Staff pour water from a jug through the top of this steam steriliser, wipe it with 70% ethanol and may set a tray of 2 kg on it, so its cover must keep spills away from the 230 V parts below and be earthed through the cabinet. With x from the chamber axis and y back from the front face, two tank necks of 104 mm outside diameter rise through it at x −85 and 75, y 455, each in a silicone collar whose 3.5 mm wall is to be squeezed to 3 mm; the front sheet's folded lip supports its front edge. It fits over a frame between x −173 and 300 and back to y 590, meets side panels whose upper edges lie 78 mm below its top, and takes 4.2 mm screws on both sides at y 32, 63 mm down, and at the rear at x −114 and 241, 12 mm down; 3,000 a year.

Spilled water decides the layout: the only openings in the top face are the two for the tank necks, and every screw enters an upright face. Each opening is 104 + 2 × 3 = 110 mm, so that the collar fills the gap round its neck. A 50 mm strip of sheet remains between the two.

The cover is 1 mm DC01, laser-cut, folded and powder-coated to bear wiping. The screw seats are masked from the powder, so that the screws earth the cover.

Its sides fold down 77 mm, which leaves a 1 mm gap above the side panels. The rear folds down 22 mm over the back of the frame. These three folds stiffen the sheet; the front edge stays flat and rests on the front sheet's lip. All four screw holes are 4.8 mm for 4.2 mm screws.

The frame is 473 mm wide, and in a cover of the same width inside, some 0.08 mm of powder on each inner face is enough to make it bind. Each side fold therefore stands 0.5 mm clear of the frame, for 476 − 2 × 1 = 474 mm inside. The powder takes 2 × 0.08 = 0.16 mm of that 1 mm, and 0.84 mm is left for the tolerance of the folds. They stand 0.5 mm proud of the side panels below.

The model, in CadQuery:

```python
"""Top cover. z = 0 is the underside of its top sheet; TOP, SEAM and the side screws' 402 are heights above the bench."""

import cadquery as cq

ROOM = 0.5  # between the frame and each side fold, for powder and folding tolerance
LEFT = -174 - ROOM
RIGHT = 301 + ROOM
DEPTH = 590
TOP = 465
SEAM = 387
SKIN = 1
FLANGE = 22
CLEAR = 4.8
TANK_WALL = 2
TANKS_X, TANK_Y = (-85, 75), 335  # clean and waste
NECK_Y, NECK_D, COLLAR_WALL = 120, 100, 3  # a hand passes the neck to clean the tank or change a fitting
COLLAR_R = NECK_D / 2 + TANK_WALL + COLLAR_WALL

COVER_Z = TOP - SKIN
SIDE = TOP - SEAM - 1
BEND = 2 * SKIN  # outside radius of the folds

# Top sheet with its two side flanges
cover = (
    cq.Workplane("XY", origin=(LEFT, 0, SKIN - SIDE))
    .box(RIGHT - LEFT, DEPTH - SKIN, SIDE, centered=False)
    .edges("|Y and >Z")
    .fillet(BEND)
    .faces("<Z or <Y or >Y")
    .shell(-SKIN)
)

# Aft flange, between the side folds
aft_flange = (
    cq.Workplane("XY", origin=(LEFT + BEND, DEPTH + SKIN - FLANGE, SKIN - FLANGE))
    .box(RIGHT - LEFT - 2 * BEND, FLANGE, FLANGE, centered=False)
    .edges(cq.selectors.NearestToPointSelector(((LEFT + RIGHT) / 2, DEPTH + SKIN, SKIN)))
    .fillet(BEND)
    .faces("<Z or <Y or <X or >X")
    .shell(-SKIN)
)

# Screw holes through both sides
top_screws = (
    cq.Workplane("YZ", origin=(LEFT - 5, 0, 0))
    .center(32, 402 - COVER_Z)
    .circle(CLEAR / 2)
    .extrude(RIGHT - LEFT + 10)
)

# Screw holes in the aft flange
wrap_screws = (
    cq.Workplane("XZ", origin=(0, DEPTH + SKIN, 0))
    .pushPoints([(x, TOP - 12 - COVER_Z) for x in (LEFT + ROOM + 60, RIGHT - ROOM - 60)])
    .circle(CLEAR / 2)
    .extrude(5, both=True)
)

# Openings for the tank necks
necks = (
    cq.Workplane("XY")
    .pushPoints([(x, TANK_Y + NECK_Y) for x in TANKS_X])
    .circle(COLLAR_R)
    .extrude(5, both=True)
)

result = cover.union(aft_flange).cut(top_screws).cut(wrap_screws).cut(necks)
```
